Ten of these a year connect a rollator's aluminium subframe to its steel rear forks, one at each side.

Take the wheel axle as datum: forward and up are positive. The fork offers two M6 holes, at 26 mm forward, 90 mm up, and at 6 mm forward, 50 mm up. The subframe ends in a 30 × 30 × 3 mm aluminium angle that butts square against your part and is welded to it. Its flat flange lies 38 mm up, from 13.5 to 43.5 mm forward; its other flange hangs down from the front edge to 8 mm up. The joint carries about 150 N, up or down.

Keep clear of the axle's bearing flange, 26 mm across, and of a lock nut 61 mm forward and 97 mm up. Road splash.

All the joints lie in one plane, so a flat plate is enough. It is laser cut from 4 mm 5052, which welds to the angle. Shared by two M6 screws, 150 N presses on their holes with 75 / (6 × 4) = 3 MPa; the thickness serves the weld and stiffness.

The outline follows its neighbours. At the foot it stands 4.5 mm ahead of the angle and 5 mm below it, which leaves a ledge for the weld. From there the rear edge slants back and up, passing the axle's centre at almost 16 mm, so it clears the bearing flange by more than 2 mm. The upper part leans forward to take in both 6.6 mm holes, and its front edge stays well away from the lock nut. All corners are rounded.

CAD program (CadQuery, mm):

```python
"""End plate. x counts rearward from the wheel axle, so forward is negative; y counts up from the ground, with the axle at y = 100."""

import cadquery as cq

CLEAR_M6 = 6.6
FORK_BOLTS = ((-26, 190), (-6, 150))
END_THICK = 4

# corners (x, y, radius)
corners = [(-48, 103, 6), (-17, 103, 4), (7, 138, 20), (7, 160, 10), (-15, 201, 8), (-37, 201, 8), (-48, 150, 30)]

plate = cq.Workplane("XY").polyline([(x, y) for x, y, _ in corners]).close().extrude(END_THICK)
for x, y, radius in corners:
    plate = (
        plate.edges("|Z")
        .edges(cq.selectors.NearestToPointSelector((x, y, END_THICK / 2)))
        .fillet(radius)
    )

result = (
    plate.faces(">Z")
    .workplane(origin=(0, 0, 0))
    .pushPoints(FORK_BOLTS)
    .hole(CLEAR_M6)
)
```
